A mobile robot parks a flat plastic part, 10 mm thick, upright between four steel pins on its deck, and this piece holds the pins. They are 16 mm in diameter and 170 mm high with a 14 mm spigot 11 mm long, turned 0.05 mm undersize for the adhesive, and they stand on a rectangle of 28 x 64 mm whose centre is 29 mm from the middle of the piece. The deck is 3 mm sheet with two M5 threads 162 mm apart on the long centreline. Someone may push the top of a pin by hand, with about 100 N. The pins must stay upright and parallel, since the part has only 1 mm of play on each side. Fifty are needed a year.

A push of 100 N at the top of a pin puts 100 x 0.17 = 17 N m into its foot. The 3 mm deck couldn't hold that squarely, so a thick plate takes it. At 12 mm it houses the whole 11 mm spigot, which sees about 63 MPa in bending.

The plate is laser-cut from 6061-T6, and the four pin holes are then reamed to 14 mm. A cut edge alone would be too rough and tapered to keep 170 mm pins parallel. The pins are bonded in, with their shoulders on the top face to square them.

It measures 60 x 190 mm with 8 mm corners. The width gives a push across the part 30 mm of lever from the screws to the edge, so the two M5 screws share 100 x 182 / 30 = 610 N. They pass through 5.5 mm holes near the ends, clear of the pins. Black powder coat finishes it, with the pin holes and an 18 mm circle round each masked on the top face. Even 0.06 mm of coat would narrow a hole by 0.12 mm, more than the spigot's 0.05 mm of play, and an uneven coat under the shoulders would tilt the pins.

CAD program (build123d, mm):

```python
"""Nest plate."""

from build123d import *

CLEAR = {3: 3.4, 4: 4.5, 5: 5.5, 6: 6.6, 8: 9, 10: 11}
NEST_SPIGOT = 14
NEST = (60, 190, 12)
NEST_PINS = (28, 64)
NEST_PINS_Y = -29


def grid(x, y):
    """The four corners of a centred rectangle."""
    return [(i * x / 2, j * y / 2) for i, j in ((1, 1), (-1, 1), (-1, -1), (1, -1))]


def moved(points, centre):
    return [(x + centre[0], y + centre[1]) for x, y in points]


def pierce(*patterns):
    """Round holes as one sketch: (points, diameter) for each pattern."""
    with BuildSketch(mode=Mode.PRIVATE) as holes:
        for points, d in patterns:
            with Locations(*points):
                Circle(d / 2)
    return holes.sketch


NEST_HOLES = moved(grid(*NEST_PINS), (0, NEST_PINS_Y))
NEST_SCREWS = [(0, s * (NEST[1] / 2 - 14)) for s in (1, -1)]

with BuildPart() as plate:
    with BuildSketch():
        RectangleRounded(*NEST[:2], 8)
        add(pierce((NEST_SCREWS, CLEAR[5]), (NEST_HOLES, NEST_SPIGOT)), mode=Mode.SUBTRACT)
    extrude(amount=NEST[2])

result = plate.part
```
